- Job: closes the open front end of a seat-frame tube and supports its walls where an armrest is bolted through.
- Datum: the tube's end face, on its axis.
- Tube: 25.4 mm square, 2.4 mm wall, outer corner radius 3.5 mm.
- Armrest bolt: M6, crossing the tube from side to side, 12 mm inside the end and 3 mm above the axis. It is tightened across the tube.
- A fixed cross beam stands 28 mm in front of the tube's end, and the frame moves up and down past it.
- Bare hands and legs touch this end; it is splashed and wiped.
- Forty are needed each year.

Tightening an M6 bolt across a hollow tube would draw its walls in. A solid plug carries the clamping force between them and closes the end as well.

It is milled from 6061-T6 bar, which does not rust when wet and takes the squeeze without creeping as a plastic plug might. The body is 20.35 mm square, 0.25 mm under the tube's nominal bore, to slide in by hand. Real tube may be tighter: walls a tenth too thick take 0.48 mm off the bore, and a welded tube has a seam inside. So file the seam flush for the first 26 mm, measure the finished tubes before milling, and keep the body 0.25 mm under their bore. Its 3.5 mm corner radii keep clear of the tube's inner corners. At 26 mm long it supports the walls on both sides of the bolt.

The head is 3 mm thick and flush with the tube, which leaves 25 mm to the cross beam. Both ends have a 0.8 mm chamfer, to lead the plug in and to spare the skin. The 6.6 mm cross hole is drilled in a jig; once in place, the bolt holds the plug.

The model, in FreeCAD:

```python
"""Square plug. The tube's end is z = 0 and the head lies on +z; y is up, and the bolt runs along x."""

import math

import FreeCAD as App
import Part
from FreeCAD import Vector

M6_CLEAR = 6.6
SEAT_TOP = 433
BOARD_T = 12
COVER_T = 1
SEAT_FOAM = 30
CRADLE_TOP = SEAT_TOP - 2 * COVER_T - SEAT_FOAM - BOARD_T
CRADLE = 25.4
CRADLE_WALL = 2.4
CRADLE_R = 3.5
CRADLE_Z = CRADLE_TOP - CRADLE / 2
CRADLE_FRONT = -200  # with its plug it passes the cross member at 25
REST_Y = -188
REST_BOLT = CRADLE_Z + 3
TUBE_PLUG_HEAD = 3
TUBE_PLUG_EDGE = 0.8
TUBE_PLUG_PLAY = 0.25
SQUARE_PLUG_L = 26
SQUARE_PLUG_BOLT = (REST_BOLT - CRADLE_Z, CRADLE_FRONT - REST_Y)


def square_plug_outline(head):
    size = CRADLE if head else CRADLE - 2 * CRADLE_WALL - TUBE_PLUG_PLAY
    h = size / 2
    c = h - CRADLE_R
    m = c + CRADLE_R * math.sqrt(0.5)
    edges = [
        Part.LineSegment(Vector(h, -c, 0), Vector(h, c, 0)),
        Part.Arc(Vector(h, c, 0), Vector(m, m, 0), Vector(c, h, 0)),
        Part.LineSegment(Vector(c, h, 0), Vector(-c, h, 0)),
        Part.Arc(Vector(-c, h, 0), Vector(-m, m, 0), Vector(-h, c, 0)),
        Part.LineSegment(Vector(-h, c, 0), Vector(-h, -c, 0)),
        Part.Arc(Vector(-h, -c, 0), Vector(-m, -m, 0), Vector(-c, -h, 0)),
        Part.LineSegment(Vector(-c, -h, 0), Vector(c, -h, 0)),
        Part.Arc(Vector(c, -h, 0), Vector(m, -m, 0), Vector(h, -c, 0)),
    ]
    return Part.Face(Part.Wire([edge.toShape() for edge in edges]))


head = square_plug_outline(True).extrude(Vector(0, 0, TUBE_PLUG_HEAD))
shank = square_plug_outline(False).extrude(Vector(0, 0, -SQUARE_PLUG_L))
plug = head.fuse(shank).removeSplitter()

end_edges = [
    edge for edge in plug.Edges
    if any(abs(edge.CenterOfMass.z - z) < 1e-3 for z in (-SQUARE_PLUG_L, TUBE_PLUG_HEAD))
]
plug = plug.makeChamfer(TUBE_PLUG_EDGE, end_edges)

bolt_hole = Part.makeCylinder(M6_CLEAR / 2, CRADLE, Vector(-CRADLE / 2, *SQUARE_PLUG_BOLT), Vector(1, 0, 0))
plug = plug.cut(bolt_hole)

result = plug
Part.show(result)
```
